In a robot's elbow, a small belt-drive motor needs a mount, and the cable harness passing above it needs a fixed point. One piece is to do both. Datum: the motor's axis and its mounting face; the motor's body extends backward (mm).
- Motor: 40 square, 0.6 kg with brake, pilot 30, four tapped M3 on a 46 circle.
- Housing: two posts with tapped M3, 27 to either side of the axis, ending 3 in front of the mounting face.
- Belt: pulls upward with about 40 N at peak torque; the motor must move 1.5 each way along it for tension.
- Harness clip: lies on a level face 31 above the axis, held by an M4 screw 10 to the right and 32 behind the mounting face.
- Dry, inside a closed housing.
- 400 a year.

The motor needs an upright face and the clip a level one, so an angle with a single bend serves both. I cut it by laser from 3 mm S235, which fills the space between motor and posts exactly, bend it once and zinc plate it. It is 64 mm wide, enough to cover both posts.

The upright part has a 30.3 mm hole for the motor's pilot and four clearance holes. The two outer holes are slots, 3.4 × 6.4 mm, that run upward along the belt. They give the 1.5 mm each way for tension, and two screws then clamp the plate.

The other leg runs back over the motor. Its outer face is 31 mm above the axis, so its inner face clears the 40 mm body by 8 mm. The M4 thread for the clip is tapped straight into it; four turns are enough for a clip. The clip moves with the motor when the belt is tensioned, but only by 1.5 mm, which the harness doesn't notice.

The part in build123d (millimetres):

```python
"""J4 motor plate.

Drawn with its upright part lying flat, from the bend's outer corner: x points down, y to the right and z backward.
The motor's axis is at x = 31, y = 0, and its mounting face at z = 3."""

from math import cos, radians, sin, sqrt
from typing import NamedTuple
from build123d import *

RISE = 30
STOCK = 2  # on cast faces that are machined
LEAD_IN = 0.5  # chamfer of seats, spigots and shaft ends
PITCH = {2.5: 0.45, 3: 0.5, 4: 0.7, 5: 0.8, 6: 1, 8: 1.25, 10: 1.5, 12: 1, 24: 1.5, 36: 1.5}
CLEARANCE = {2.5: 2.9, 3: 3.4, 4: 4.5, 5: 5.5, 6: 6.6, 8: 9, 10: 11}


class Motor(NamedTuple):
    """A servo motor; z = 0 is its flange, the shaft points to +z, encoder and brake lie behind."""
    frame: float
    corner: float
    body: float
    encoder: float
    pilot: float
    pcd: float
    screw: int
    shaft: float
    reach: float


MOTOR_150 = Motor(40, 5, 54, 20, 30, 46, 3, 8, 20)
J4_PLATE = 32
J4_MOTOR = (-6, -12)
WRIST_EAR = 27
BUNDLE = {"base": 23, "shoulder": 23, "upper arm": 21, "elbow": 20, "forearm": 17}  # round the lines that each link's clip holds
CLIP_BAND = 1
CLIP_EAR = 5
J4_CLIP_AT = 0
X, Y, Z = Vector(1, 0, 0), Vector(0, 1, 0), Vector(0, 0, 1)
ON_FLOOR = (Align.CENTER, Align.CENTER, Align.MIN)


def facing(way, at=(0, 0, 0), along=None):
    """A place whose z points the given way."""
    return Location(Plane(at, x_dir=along or (Y if abs(way.X) > 0.9 else X), z_dir=way))


def raised(places, by):
    return [place * Pos(0, 0, by) for place in places]


def loop_r(link):
    """The outside of the clip that holds the harness on a link."""
    return BUNDLE[link] / 2 + CLIP_BAND


def clip_reach(link):
    """From the clip's screw to the middle of its loop."""
    return loop_r(link) + CLIP_EAR


class Cut(NamedTuple):
    """A machined feature. Each place lies on the face that it starts from, with z toward the tool; size is a diameter or an outline."""
    kind: str
    places: list
    size: object
    depth: float = 0
    above: float = STOCK + 1
    island: float = 0
    lead: float = LEAD_IN


def tapped(places, m, depth, above=0.1):
    return Cut("tap", places, m, depth, above)


def core_size(m):
    return round((m - PITCH[m]) * 20 + 0.01) / 20


def pilot_depth(cut):
    """How deep the drill goes; it passes a tap by two pitches."""
    return cut.depth + (2 * PITCH[cut.size] if cut.kind == "tap" else 0)


def removed_by(cut):
    """What a feature takes away, about its own origin."""
    def rod(d, low, high):
        return Solid.make_cylinder(d / 2, high - low, Plane.XY.offset(low))

    if cut.kind in ("face", "pocket", "recess", "contour"):
        face = cut.size.face()
        if cut.kind == "contour":
            face = Face(Wire.make_rect(400, 400), [face.outer_wire()])
        return Solid.extrude(Pos(0, 0, -cut.depth) * face, Z * (cut.depth + cut.above))
    if cut.kind == "back":
        return rod(cut.size, -cut.above, 0)
    shape = rod(cut.size, -cut.depth, cut.above)
    if cut.kind == "tap":
        return shape + rod(core_size(cut.size), -pilot_depth(cut), 0)
    if cut.kind in ("seat", "sink"):
        return shape + Solid.make_cone(cut.size / 2, cut.size / 2 + cut.lead + 0.1, cut.lead + 0.1, Plane.XY.offset(-cut.lead))
    return shape - rod(cut.island, -cut.depth - 1, cut.above + 1) if cut.island else shape


def machine(work):
    """Cuts the features, one after the other, from the part that is being built."""
    for cut in work:
        shape = removed_by(cut)
        add([place * shape for place in cut.places], mode=Mode.SUBTRACT)


def posts(places, d, low, high, mode=Mode.ADD):
    """Round bosses or holes along each place's z."""
    with Locations(*raised(places, low)):
        Cylinder(d / 2, high - low, align=ON_FLOOR, mode=mode)


def polygon(points, r=0):
    area = sum(a[0] * b[1] - a[1] * b[0] for a, b in zip(points, points[1:] + points[:1]))
    with BuildSketch() as outline:
        Polygon(*(points if area > 0 else points[::-1]), align=None)
        if r:
            fillet(outline.vertices(), r)
    return outline.sketch


SMALL_EARS = [(WRIST_EAR, 0), (-WRIST_EAR, 0)]


class Bracket(NamedTuple):
    """An angle whose foot points to +x; the holes and taps of its leg are (y, z, size), and its foot has screws at (x, y), bores (x, y, d) and slots (x, y, width, length, angle)."""
    thick: float
    wide: float
    foot: float
    high: float
    screws: list
    holes: list = []
    taps: list = []
    bores: list = []
    slots: list = []


def at_size(points, size):
    return [(x, y, size) for x, y in points]


def square_of(side):
    return [(u * side / 2, v * side / 2) for u in (1, -1) for v in (1, -1)]


def ear_slots(ears, m, angle=0):
    """Slots that let a motor move 1.5 each way to tension its belt."""
    return [(x, y, CLEARANCE[m], CLEARANCE[m] + 3, angle) for x, y in ears]


SHEET = 1.5
J4_SHELF = RISE - loop_r("elbow") - J4_MOTOR[1]  # from the J4 motor's axis to the flange of its plate, which carries the elbow's clip


def shifted(points, at, angle=0):
    return [(at[0] + x * cos(radians(angle)) - y * sin(radians(angle)), at[1] + x * sin(radians(angle)) + y * cos(radians(angle))) for x, y in points]


BRACKETS = {"J4 motor plate": Bracket(3, 64, J4_SHELF + 21, J4_PLATE + 10 - J4_CLIP_AT, shifted(square_of(MOTOR_150.pcd / sqrt(2)), (J4_SHELF, 0)),
                                      taps=[(clip_reach("elbow") + J4_MOTOR[0], J4_PLATE + 3 - J4_CLIP_AT, 4)],
                                      bores=[(J4_SHELF, 0, MOTOR_150.pilot + 0.3)], slots=ear_slots(shifted(SMALL_EARS, (J4_SHELF, 0), 90), 3)),
            "Cable plate": Bracket(3, 36, 30, 42, [(22, 11), (22, -11)], taps=[(0, 16, 4)]),
            "Earth plate": Bracket(SHEET, 30, 20, 44, [(12, 9), (12, -9)], [(-8, 18, 3), (8, 18, 3), (0, 34, 4)])}


def bracket_work(bracket):
    return [tapped([facing(-X, (0, v, z))], m, bracket.thick + 2 * PITCH[m]) for v, z, m in bracket.taps]


name = "J4 motor plate"

t, wide, foot, high, feet, holes, _, bores, slots = BRACKETS[name]
with BuildPart() as bracket:
    with BuildSketch(Plane.XZ) as section:
        add(polygon([(0, 0), (foot, 0), (foot, t), (t, t), (t, high), (0, high)]))
        fillet(section.vertices().sort_by_distance((t, t, 0))[0], t)
        fillet(section.vertices().sort_by_distance((0, 0, 0))[0], 2 * t)
    extrude(amount=wide / 2, both=True)
    for x, y, d in at_size(feet, CLEARANCE[3]) + bores:
        posts([Pos(x, y)], d, -1, t + 1, Mode.SUBTRACT)
    for x, y, narrow, long, angle in slots:
        with BuildSketch(Pos(x, y)):
            SlotOverall(long, narrow, rotation=angle)
        extrude(amount=t, mode=Mode.SUBTRACT)
    for v, z, d in holes:
        posts([facing(X, (0, v, z))], d, -1, t + 1, Mode.SUBTRACT)
    machine(bracket_work(BRACKETS[name]))

result = bracket.part
```
